Between the front and rear pieces of an extending indoor rack rail, left or right, runs this sliding piece. With x outward from the front piece's web, y rearward from the front post and z from mid-height, it is guided at z = ±19.6 and x = 0 and 6.6 mm, on five hooks between y = 68 and 446; that web ends at y = 456, with a stop tab 1.5 mm high at y = 406, z = -5.2 to 2.8. Inside runs a hat section: crown's inner face at x = 7.1, walls at z = ±12.6, brims from x = 2.0 to 4.6, out to z = ±17.1, and a like tab at y = 44 closed; travels are 295 and 327.5 mm, friction must hold 7.6 N, a bracket closes at y = 457.5, the worst moment is 57 N·m, and 60,000 are made a year.

One piece has to guide, brake and stop two slides. I use 1.5 mm S355, zinc plated: a channel 38.9 mm high and 6.1 mm deep, with its edges rolled round into lips that hold the hat's brims. It is symmetric about mid-height, so it serves either hand. At 57 N·m its modulus of about 700 mm³ gives some 80 MPa.

The middle of the web is raised 1.8 mm to clear the front tab. Two tongues, 45 × 10 mm, are cut there, near the neutral axis. One leans in to the front web and one out to the crown. The program draws them as they sit, just touching; the die must bend each 1.5° further, about 1.2 mm at its tip, or they don't press at all. Each presses with about 18 N and makes its slide rub on two faces, so holding 7.6 N needs a friction coefficient of 0.21, still to be tested. At full travel each butts on its tab.

At the rear an 8 mm tail turns in behind the front web and fills the 1.5 mm between web and bracket. The rolled edges are cut back on a 5 mm slant in front, to ride onto each hook.

A die forms panel, tongues and tail. Rolls then curl the edges, as a punch could not come out from under the lips.

The part in FreeCAD (millimetres):

```python
"""Middle member. A channel with rolled edges, symmetric about z = 0, so that it serves either rail.

Here x = 0 is the inner face of the front member's 2 mm web, so each x is 2 mm more than in the brief.
"""

import FreeCAD as App
import Part
from FreeCAD import Vector
from math import asin, cos, degrees, radians, sin, tan

BEND = 0.8  # inside radius, in thicknesses
T, THIN = 2, 1.5  # front member and bracket; the two sliding members
PLAY, PLAY_Z = 0.25, 0.15  # on each side of a sliding member, and above and below it
CLOSED, OPEN = 477.5, 1100
HEIGHT = 43.2
DEPTH = 10.6  # over web, sliding members and hooks
END = 456  # rear end of the three members, closed
HOOKS = [(68, 100), (137, 169), (211, 251), (308, 348), (406, 446)]
MIDDLE_FROM = 35
MIDDLE_X0, MIDDLE_X1 = T + PLAY, DEPTH - T - PLAY
MIDDLE_Z = HEIGHT / 2 - T - PLAY_Z  # half its height
HEM = (MIDDLE_X1 - MIDDLE_X0) / 2  # outside radius of its rolled edges
HEM_X, HEM_Z = MIDDLE_X0 + HEM, MIDDLE_Z - HEM
PANEL, PANEL_Z, PANEL_ANGLE = 1.8, 9, 35  # the middle of its web is raised, to pass over the front member's stop
PANEL_X, FOOT_Z = MIDDLE_X0 + PANEL + THIN / 2, PANEL_Z + PANEL / tan(radians(PANEL_ANGLE))
LEAD_IN = 5  # its rolled edges are cut back on the slant in front, to ride up onto each hook and inside it
MIDDLE_TRAVEL = 295  # right out, its nose lies on the middle of the fourth hook
CROWN_Z = 12.6  # half the crown's height; its walls run on the edges of the middle member's lips
LIP_Z = CROWN_Z + PLAY_Z
REAR_TRAVEL = OPEN - CLOSED - MIDDLE_TRAVEL
TONGUE_L, TONGUE_W = 45, 10
FRONT_STOP, REAR_STOP = HOOKS[-1][0], 44  # tips of the stop tabs, closed: in the front member's web, and in the crown
TONGUES = [  # tip, the way it points along the rail, and its outward lean
    (FRONT_STOP - MIDDLE_TRAVEL, 1, -degrees(asin((PLAY + PANEL) / TONGUE_L))),
    (REAR_STOP + REAR_TRAVEL, -1, degrees(asin((DEPTH - THIN - PANEL_X - THIN / 2) / TONGUE_L)))]
TAIL_W, TAIL_X = 8, 0.5  # the panel's rear end is turned in behind the front member's web, as the closing stop


def sheet(normal, t, *corners):
    """The section of bent sheet, t thick, whose middle line has these corners."""
    ways = [(b - a).normalize() for a, b in zip(corners, corners[1:])]

    # Ends of the straight stretches of the middle line and middles of its bends, each with its direction
    line = [(corners[0], ways[0])]
    radius = BEND * t + t / 2
    for p, a, b in zip(corners[1:], ways, ways[1:]):
        half = a.getAngle(b) / 2
        setback = radius * tan(half)
        inward = (b - a).normalize()
        line += [
            (p - a * setback, a),
            (p + inward * (radius / cos(half) - radius), (a + b).normalize()),
            (p + b * setback, b),
        ]
    line.append((corners[-1], ways[-1]))

    left = [p + normal.cross(w) * (t / 2) for p, w in line]
    right = [p - normal.cross(w) * (t / 2) for p, w in line]
    edges = []
    for side, across in ((left, right[-1]), (right[::-1], left[0])):
        for i in range(0, len(side), 3):
            edges.append(Part.makeLine(side[i], side[i + 1]))
            if i + 3 < len(side):
                edges.append(Part.Arc(side[i + 1], side[i + 2], side[i + 3]).toShape())
        edges.append(Part.makeLine(side[-1], across))
    return Part.Face(Part.Wire(edges))


def tab(t, x, y, z, length, width, way, lean):
    """A tab of the sheet whose middle lies at x, with its tip at y, z: it points `way` along the rail and leans outward."""
    root = y - way * length
    bottom = z - width / 2
    tip = Vector(x + length * sin(radians(lean)), root + way * length * cos(radians(lean)), bottom)
    section = sheet(Vector(0, 0, 1), t, Vector(x, root - way * t, bottom), Vector(x, root, bottom), tip)
    return section.extrude(Vector(0, 0, width))


def tab_room(t, x, y, z, length, width, way):
    """What such a tab and the slit round it take out of the sheet."""
    r = t / 2
    d = r * sin(radians(45))
    tip, root = r, -length - r  # centres of the slit's rounded ends, from the tab's tip
    side = width / 2 + r  # middle of the slit

    def at(along, up):
        return Vector(x - t / 2, y + way * along, z + up)

    outline = Part.Wire([
        Part.makeLine(at(tip + r, -side), at(tip + r, side)),
        Part.Arc(at(tip + r, side), at(tip + d, side + d), at(tip, side + r)).toShape(),
        Part.makeLine(at(tip, side + r), at(root, side + r)),
        Part.Arc(at(root, side + r), at(root - r, side), at(root, side - r)).toShape(),
        Part.makeLine(at(root, side - r), at(root, r - side)),
        Part.Arc(at(root, r - side), at(root - r, -side), at(root, -side - r)).toShape(),
        Part.makeLine(at(root, -side - r), at(tip, -side - r)),
        Part.Arc(at(tip, -side - r), at(tip + d, -side - d), at(tip + r, -side)).toShape(),
    ])
    return Part.Face(outline).extrude(Vector(t, 0, 0))


web, lip = MIDDLE_X0 + THIN / 2, MIDDLE_X1 - THIN / 2
along_rail = Vector(0, END - MIDDLE_FROM, 0)
member = sheet(
    Vector(0, 1, 0),
    THIN,
    Vector(PANEL_X, MIDDLE_FROM, 0),
    Vector(PANEL_X, MIDDLE_FROM, PANEL_Z),
    Vector(web, MIDDLE_FROM, FOOT_Z),
    Vector(web, MIDDLE_FROM, HEM_Z),
).extrude(along_rail)

outer_foot = Vector(MIDDLE_X0, MIDDLE_FROM, HEM_Z)
outer_end = Vector(MIDDLE_X1, MIDDLE_FROM, HEM_Z)
inner_end = Vector(MIDDLE_X1 - THIN, MIDDLE_FROM, HEM_Z)
inner_foot = Vector(MIDDLE_X0 + THIN, MIDDLE_FROM, HEM_Z)
lip_outer = Vector(MIDDLE_X1, MIDDLE_FROM, LIP_Z)
lip_inner = Vector(MIDDLE_X1 - THIN, MIDDLE_FROM, LIP_Z)
rolled_edge = Part.Face(Part.Wire([
    Part.Arc(outer_foot, Vector(HEM_X, MIDDLE_FROM, MIDDLE_Z), outer_end).toShape(),
    Part.makeLine(outer_end, lip_outer),
    Part.makeLine(lip_outer, lip_inner),
    Part.makeLine(lip_inner, inner_end),
    Part.Arc(inner_end, Vector(HEM_X, MIDDLE_FROM, MIDDLE_Z - THIN), inner_foot).toShape(),
    Part.makeLine(inner_foot, outer_foot),
])).extrude(along_rail)
member = member.fuse(rolled_edge)

# Lead-in: the cut winds round the rolled edge and runs out through the lip
cuts = []
centre = Vector(HEM_X, MIDDLE_FROM - THIN, HEM_Z)
for angle in range(0, 181, 30):
    a = radians(angle)
    outward = Vector(-cos(a), 0, sin(a))
    length = Vector(0, THIN + LEAD_IN * angle / 180, 0)
    outer = centre + outward * (HEM + THIN / 2)
    inner = centre + outward * (HEM - 3 * THIN / 2)
    cuts.append(Part.makePolygon([outer, inner, inner + length, outer + length, outer]))
member = member.cut(Part.makeLoft(cuts, True, False, False, 8))
member = member.cut(
    Part.makeBox(2 * THIN, 2 * LEAD_IN, HEM_Z, Vector(lip - THIN, MIDDLE_FROM - LEAD_IN, 0))
)
member = member.fuse(member.mirror(Vector(0, 0, 0), Vector(0, 0, 1))).removeSplitter()

# Spring tongues
for y, way, lean in TONGUES:
    member = member.cut(tab_room(THIN, PANEL_X, y, 0, TONGUE_L, TONGUE_W, way))
    member = member.fuse(tab(THIN, PANEL_X, y, 0, TONGUE_L, TONGUE_W, way, lean))

# Closing stop
member = member.cut(tab_room(THIN, PANEL_X, END, 0, THIN, TAIL_W, 1))
tail = sheet(
    Vector(0, 0, 1),
    THIN,
    Vector(PANEL_X, END - 3 * THIN, -TAIL_W / 2),
    Vector(PANEL_X, END + THIN / 2, -TAIL_W / 2),
    Vector(TAIL_X, END + THIN / 2, -TAIL_W / 2),
).extrude(Vector(0, 0, TAIL_W))

result = member.fuse(tail).removeSplitter()
Part.show(result)
```
